Hot slag from a plasma cutting table falls through a mouth 584 mm wide into this tray, which must hold 100 kg and roll out sideways 1,250 mm, when 1,310 mm of it hangs past the last support. Taking the tray's underside and the middle of its length as datum, a track bar 10 x 30 mm runs along each outer side centred 36 mm up, a wheel on a 10 mm stud sits in each bar 880 mm to the rear, four cross bars 588 mm long lie on the floor, and the front cover's handle takes two M5 screws 128 mm apart and 61 mm up. There is 1,844 mm of length between the rear plate and the cover, 654 mm of width at the opening, 70 mm of height below the mouth and 127 mm at the opening; output is 240 a year.

A folded pan holds slag without seams along its floor, and at this volume laser and press brake need no tooling. I use 2 mm DC01, folded with a 3 mm inside radius. It is painted, because hot slag burns any coating and paint is easily touched up.

The pan is 1,836 x 600 mm. Its inside width of 596 mm takes in the whole 584 mm mouth and leaves flat floor for the cross bars. Three sides are 60 mm high, which passes 10 mm below the mouth. The front rises to 100 mm, because the handle's screws sit 61 mm up.

Fully out, about 945 N hangs past the support with its centre 655 mm away, or 619 N·m. Tray and track bars together have about 14,800 mm³ at the upper edge, so the stress there is 42 MPa.

Each side has an 11 mm hole for the wheel's stud, in line with its track bar.

The bends stop short of the floor's four corners and leave a hole about 5 mm across at each, through which slag grains would fall. I have all four welded shut before the tray is painted, and the two at the front ground flush, so that the cover lies flat there. The model leaves the welds out.

The model, in OpenSCAD:

```openscad
// Drawer. The slag tray, its front toward +x.

$fn = 96;

CLEAR_5 = 5.5;  // ISO 273, medium
CLEAR_10 = 11;
SHEET = 2;
WIDE_BEND = 3;  // inside radius of the tray's bends
SEAM = 0.15;  // half the gap at a folded corner
FOOT_H = 115;
SILL_H = 120;
SILL_TOP = FOOT_H + SILL_H;
BEARER_H = 50;
RUNNER_T = 3;
RUNNER_Z = SILL_TOP + BEARER_H;
DRAWER_W = 600;
DRAWER_H = 60;
DRAWER_L = 1836;
DRAWER_NOSE = 100;
DRAWER_Z = 263;
ROLLER_D = 22;
FRONT_Z = 324;
HANDLE_SPAN = 128;
WHEEL_X = -880;
WHEEL_Z = RUNNER_Z + RUNNER_T + ROLLER_D / 2;

OUTER = WIDE_BEND + SHEET;  // outside radius of the bends
LAP = 1;  // how far a bend runs into the sheet at its ends
eps = 0.01;

// A bend's section about its centre, from the floor up to the wall.
module bend() {
    step = 360 / $fn;
    polygon(concat(
        [[-LAP, -OUTER]],
        [for (a = [-90 : step : 0]) OUTER * [cos(a), sin(a)]],
        [[OUTER, LAP], [WIDE_BEND, LAP]],
        [for (a = [0 : step : 90]) WIDE_BEND * [cos(a), -sin(a)]],
        [[-LAP, -WIDE_BEND]]
    ));
}

// A wall folded up on the +x side, its outer face at x = reach.
module flange(reach, wide, depth) {
    leg = wide - 2 * (SHEET + SEAM);
    translate([reach - OUTER, 0, OUTER])
        rotate([90, 0, 0])
            linear_extrude(wide - 2 * (OUTER + SHEET), center = true)
                bend();
    translate([reach - SHEET, -leg / 2, OUTER])
        cube([SHEET, leg, depth - OUTER]);
}

// A folded pan by its outer sizes; nose is the depth of its front.
module pan(l, w, h, nose) {
    translate([OUTER - l / 2, OUTER - w / 2, 0])
        cube([l - 2 * OUTER, w - 2 * OUTER, SHEET]);
    flange(l / 2, w, nose);
    rotate(180) flange(l / 2, w, h);
    for (a = [90, -90])
        rotate(a) flange(w / 2, l, h);
}

difference() {
    pan(DRAWER_L, DRAWER_W, DRAWER_H, DRAWER_NOSE);  // the holes at the floor's corners are welded shut; the welds are not drawn

    // handle
    for (y = [-HANDLE_SPAN / 2, HANDLE_SPAN / 2])
        translate([DRAWER_L / 2 - SHEET - eps, y, FRONT_Z - DRAWER_Z])
            rotate([0, 90, 0])
                cylinder(d = CLEAR_5, h = SHEET + 2 * eps);

    // rollers
    translate([WHEEL_X, 0, WHEEL_Z - DRAWER_Z])
        rotate([90, 0, 0])
            cylinder(d = CLEAR_10, h = DRAWER_W + 2 * eps, center = true);
}
```
